A slotted resistor plate is stiffened along each long edge by a steel channel. Without insulation between them, the channel would bridge the slots.

What it fits:
- Plate edge: 0.7 mm thick, 380 long.
- Channel: 370 long, centred on the edge, 1.3 mm between its jaws, which reach about 12 mm in from the edge. It is crimped shut over the insulation.
- At mid-length a steel tongue, 3 mm wide, passes through everything 8 mm from the plate's edge. The plate has a 6 mm hole there, centred 10 mm from the edge.

What it meets: up to 50 V along the plate, 600 °C, and slight sliding as the parts grow at different rates.

How many: 40,000 a year.

At 600 °C polymers are out, and a rigid ceramic would crack under the crimp. Mica can be thin, flexible and heat-proof, so I take three plies of glass-backed mica tape. They are cut together on a steel-rule die and folded over a blade. Thin plies can slip past each other in the fold, where one thick sheet would split.

The plies total 0.3 mm. Two sides and the plate make 0.7 + 2 x 0.3 = 1.3 mm, exactly the space between the jaws.

The liner is as long as the plate, 380 mm, so it extends 5 mm past the channel at each end. Its legs are 16 mm, about 4 mm deeper than the jaws, which keeps the jaws' edges off the slotted metal.

One 6 mm hole through both legs, 10 mm from the edge, lines up with the plate's hole and lets the tongue through.

CAD program (CadQuery, mm):

```python
"""Liner. Keeps the stiffener from bridging the slits."""

import cadquery as cq

GRID_L = 380
GRID_T = 0.7
LINER_T, LINER_LEG = 0.3, 16  # three plies of glass-backed mica tape, which slip in the fold; drawn as one
TONGUE_HOLE, TONGUE_HOLE_AT = 6, 10  # diameter, and centre from the plate's edge


def channel(length, leg, gap, t):
    """A strip folded round the x axis, open toward -y."""
    inner = gap / 2
    outer = inner + t
    return (
        cq.Workplane("YZ", origin=(-length / 2, 0, 0))
        .moveTo(-leg, outer)
        .lineTo(0, outer)
        .threePointArc((outer, 0), (0, -outer))
        .lineTo(-leg, -outer)
        .lineTo(-leg, -inner)
        .lineTo(0, -inner)
        .threePointArc((inner, 0), (0, inner))
        .lineTo(-leg, inner)
        .close()
        .extrude(length)
    )


liner = (
    channel(GRID_L, LINER_LEG, GRID_T, LINER_T)
    .copyWorkplane(cq.Workplane("XY", origin=(0, -TONGUE_HOLE_AT, GRID_T / 2 + LINER_T)))
    .hole(TONGUE_HOLE)
)

result = liner
```
